A robot's whole payload of 150 kg is bolted to this part, and rental crews change the tools often. Its front is ISO 9409-1-160-6-M10: a 100 mm pilot, six M10 on a 160 mm circle and a 10 mm dowel hole on the same circle. Its back sits on a reducer's output face, 25 mm behind the front, with a 45 mm pilot bore 5 mm deep and twelve M8 threads on 116 mm; oil stands in that bore. A zeroing feeler comes in radially, 13 mm behind the front and, at the joint's zero, opposite the dowel hole, and rests 103 mm from the axis, where it needs a mark to find. Peak torque is 2.2 kN m. Make 400 a year.

Frequent tool changes wear threads, so I turn it from 42CrMo4 and not from aluminium, and blacken it. The whole ISO pattern is drilled, reamed and tapped in one set-up.

The disc is 200 mm across and 25 mm thick. That gives the M10 holes 18 mm of thread and still leaves them blind, with 1.4 mm behind the drill's point. The 100 mm pilot is a recess 8 mm deep, and the plate is closed behind it. A 45 mm spigot with an O-ring centres it on the reducer and holds the oil.

The reducer's twelve M8 screws go in from the front, just outside the pilot, with their heads sunk 10 mm so that tools seat flat. At 28 kN each they hold 12 × 28 × 0.15 × 0.058 = 2.9 kN m by friction, above the 2.2 peak. A shallow drill point in the rim is the feeler's mark.

The model, in CadQuery:

```python
"""Tool flange."""

import math
import cadquery as cq

FLANGE_X = 230  # wrist centre to the tool flange
PLAY = 0.04  # off a spigot that slips into its bore
M10_PITCH = 1.5
OUT_BOLTS = (58, 12)
A6_OUT = FLANGE_X - 25
CARRIER_PILOT = 45  # in a hand reducer's output face
CORD = 1.5
TOOL_BOLTS, TOOL_PILOT, TOOL_D = (80, 6), 100, 200  # ISO 9409-1-160-6-M10


def polar(r, angle):
    return r * math.cos(math.radians(angle)), r * math.sin(math.radians(angle))


def circle_of(r, count):
    """Even spots on a circle, half a step off the x axis."""
    return [polar(r, 180 / count + 360 * k / count) for k in range(count)]


def drilled(*steps):
    """What a drill takes away below its own origin, from (diameter, depth) steps, with the cone of its tip."""
    points, z = [(0, 0)], 0
    for d, depth in steps:
        points += [(d / 2, z), (d / 2, -depth)]
        z = -depth
    points.append((0, z - 0.3 * d))
    return cq.Workplane("XZ").polyline(points).close().revolve(360, (0, 0), (0, 1))


A6_GAUGE_X = FLANGE_X - 13
NOTCH = (8, 0.5)
PILOT_RING = 2  # from a hand reducer's output face
FLANGE_T = FLANGE_X - A6_OUT
EDGE = 0.5

bottom = -FLANGE_T - 4.8
spigot_r = (CARRIER_PILOT - PLAY) / 2
groove_r = CARRIER_PILOT / 2 - 0.8 * CORD
groove_z = -FLANGE_T - PILOT_RING
profile = [
    (0, bottom),
    (spigot_r - EDGE, bottom),
    (spigot_r, bottom + EDGE),
    (spigot_r, groove_z - 0.7 * CORD),
    (groove_r, groove_z - 0.7 * CORD),
    (groove_r, groove_z + 0.7 * CORD),
    (spigot_r, groove_z + 0.7 * CORD),
    (spigot_r, -FLANGE_T),
    (TOOL_D / 2 - EDGE, -FLANGE_T),
    (TOOL_D / 2, -FLANGE_T + EDGE),
    (TOOL_D / 2, -EDGE),
    (TOOL_D / 2 - EDGE, 0),
    (TOOL_PILOT / 2 + EDGE, 0),
    (TOOL_PILOT / 2, -EDGE),
    (TOOL_PILOT / 2, -8),
    (0, -8),
]

flange = cq.Workplane("XZ").polyline(profile).close().revolve(360, (0, 0), (0, 1))

# carrier screws
flange = (
    flange.copyWorkplane(cq.Workplane("XY"))
    .pushPoints(circle_of(*OUT_BOLTS))
    .cboreHole(9, 13.5, 10)
)

# tool screws
tool_screw = drilled((10, 18), (8.5, 18 + 2 * M10_PITCH))
for x, y in circle_of(*TOOL_BOLTS):
    flange = flange.cut(tool_screw.translate((x, y, 0)))

# tool dowel
flange = flange.cut(drilled((10, 12), (9.75, 13.5)).translate((TOOL_BOLTS[0], 0, 0)))

# zeroing notch
notch = (
    drilled(NOTCH)
    .rotate((0, 0, 0), (0, 1, 0), -90)
    .translate((-TOOL_D / 2, 0, A6_GAUGE_X - FLANGE_X))
)
result = flange.cut(notch)
```
